Each front arm of a drone has a blue position light inside. Its light must leave through the arm's lower edge, visible from the side and from below.

Datum: the arm's lower outer edge at the middle of the opening; x along the arm, y inward, z up.
- Opening: 13.2 mm long, up to z 4.9 in the side and up to y 1.6 in the floor.
- The side wall is 1.1 mm thick below z 3.1 and 1.0 mm above; the floor is 1.0 mm thick. Wall and floor divide at z 3.1, where two mouldings are screwed together.
- The lamp's board begins at y 2.4.
- The arm's lower outer edge is rounded by 0.8 mm.
- The part must look flush, and must not fall out when the drone is knocked.
- 200,000 a year.

Light has to leave in two directions, so the window wraps the edge: a side pane 1.2 mm thick and 4.8 mm high, with a short foot that reaches 1.5 mm under the arm. It is tinted acrylic of a light-diffusing grade, injection moulded. Clear acrylic would leave the foot dark: light that enters through the window's upright back meets the underside at 48° or more from square, and acrylic turns back all beyond 42°. The diffusing grade scatters part of the light downward, lets enough of a small lamp through and hides the inside when that is off.

The two mouldings close around the opening, so they can hold the window without glue. A lip 1 mm thick runs behind the pane and reaches 1.2 mm past each end. It is trapped behind the side walls when the arm is screwed together, and a knock can't push it out. It ends at y 2.2, just clear of the lamp's board.

The pane is 13 mm long, which leaves 0.1 mm at each end. The outer corner is slightly broken to follow the arm's rounded edge.

CAD program (FreeCAD, mm):

```python
"""Arm window. It wraps the arm's lower front edge; its origin lies on that edge, and a lip at each end keeps it in."""

import FreeCAD as App
import Part
from FreeCAD import Vector

THIN, RIM = 1.0, 1.1  # the arm's floor and upper side wall, also the lip; the arm's lower side wall
SEAM = 0.05  # play at a stop or a closed seam
FIT = 0.1  # on each side of a moulding that another one locates
ARM_SPLIT = 3.1
WINDOW_L = 13
WINDOW_H = 4.8
WINDOW_FOOT = 1.5
WINDOW_T = RIM + FIT


def across(profile, x0, x1):
    """A side profile (y, z) drawn out from x0 to x1."""
    points = [Vector(x0, y, z) for y, z in profile]
    return Part.Face(Part.makePolygon(points + points[:1])).extrude(Vector(x1 - x0, 0, 0))


half = WINDOW_L / 2
window = across([(0.05, 0.5), (0.2, 0.2), (0.5, 0), (WINDOW_FOOT, 0), (WINDOW_FOOT, THIN + 0.5), (WINDOW_T, THIN + 0.5),
                 (WINDOW_T, WINDOW_H), (0.05, WINDOW_H), (0, ARM_SPLIT)], -half, half)
lip = Part.makeBox(WINDOW_L + 2 * 1.2, THIN, WINDOW_H - THIN - SEAM, Vector(-half - 1.2, WINDOW_T, THIN + SEAM))

result = window.fuse(lip).removeSplitter()
Part.show(result)
```
